Each end of a robot's gas-loaded balancing cylinder hangs on a pin, and this part joins the pin's bearing to the cylinder or its rod; 600 are needed a year. The bearing is 50 x 80 x 40 mm, and a casting's face lies 2 mm behind it. An M24 stud comes in square to the pin and reaches 34 mm into the eye. On the neck's end, 95 mm from the pin's axis, seats either the rod's shoulder, whose stud has its first 6 mm relieved, or the lock nut on the cylinder's stud. The pull swings between 44 and 70 kN and never reverses, while the eye turns through up to about 200 degrees on its pin. The stud must not work loose.

A pull that never reverses, through a flat ring, suits plate. I flame-cut the eye from C45, preheated and slowly cooled so that its edges neither crack nor turn too hard to drill. I face it to 40 mm, the bearing's width, so that it keeps the 2 mm gap to the casting, mill the neck's end square to the stud as its seat, then bore and tap it.

The ring has a 60 mm radius round the 80 mm bearing. That leaves 20 mm each side, and 70 kN over 2 x 20 x 40 mm is 44 MPa. The bore is 0.04 mm under size to press the bearing's outer ring in.

A neck 56 mm wide runs out to 95 mm and joins the ring with 14 mm fillets. Its M24 thread is 39 mm deep, so the stud never bottoms, and the drill stops about 6 mm short of the bearing.

An M8 thread from the neck's side meets the stud 20 mm from the end. The rod's stud, or the cylinder's lock nut, is first drawn up to 430 N m with thread locker: 430 / (0.2 x 0.024) is about 90 kN of preload, more than the 70 kN pull. A set screw there then keeps the stud from turning.

The part in FreeCAD (millimetres):

```python
"""Balancer eye."""

import math
import FreeCAD as App
import Part
from FreeCAD import Vector

LEAD_IN = 0.8
PRESS = 0.04  # interference between eye and bearing, on the diameter
DRILL_POINT = 140
PITCH = {8: 1.25, 24: 3}
TAP_DRILL = {8: 6.8, 24: 21}
PIN_BEARING = (50, 80, 40)
EYE_R, EYE_NECK, EYE_NECK_W, STUD, STUD_L = 60, 95, 56, 24, 34
SET_SCREW = (8, 16)
LEFT = Vector(0, 1, 0)
FRONT = Vector(1, 0, 0)


def seat(d, top, depth):
    """A bored seat with a lead-in at its mouth, from `top` down."""
    r = d / 2
    bore = Part.makeCylinder(r, depth, Vector(0, 0, top - depth))
    lead_in = Part.makeCone(r, r + LEAD_IN, LEAD_IN, Vector(0, 0, top - LEAD_IN))
    return bore.fuse(lead_in)


def tapped_hole(face, way, d, depth):
    """A tapped hole with its drill point, in the face at that point that looks the given way."""
    into = way * -1
    r = TAP_DRILL[d] / 2
    drill_depth = depth + 2 * PITCH[d]
    point = r / math.tan(math.radians(DRILL_POINT / 2))
    thread = Part.makeCylinder(d / 2, depth, face, into)
    drill = Part.makeCylinder(r, drill_depth, face, into)
    tip = Part.makeCone(r, 0, point, face + into * drill_depth, into)
    return thread.multiFuse([drill, tip])


thickness = PIN_BEARING[2]

eye = Part.makeCylinder(EYE_R, thickness)
neck = Part.makeBox(EYE_NECK, EYE_NECK_W, thickness, Vector(0, -EYE_NECK_W / 2, 0))
eye = eye.fuse(neck).removeSplitter()

# upright edges where the neck meets the ring
neck_edges = [e for e in eye.Edges
              if 1 < e.CenterOfMass.x < EYE_R - 1 and e.BoundBox.ZLength > thickness / 2]
eye = eye.makeFillet(14, neck_edges)

# bearing seat
eye = eye.cut(seat(PIN_BEARING[1] - PRESS, thickness, thickness + 1))

# stud thread
eye = eye.cut(tapped_hole(Vector(EYE_NECK, 0, thickness / 2), FRONT, STUD, STUD_L + 5))

# set screw thread
eye = eye.cut(tapped_hole(Vector(EYE_NECK - 20, EYE_NECK_W / 2, thickness / 2), LEFT,
                          SET_SCREW[0], SET_SCREW[1] + 5))

result = eye.removeSplitter()
Part.show(result)
```
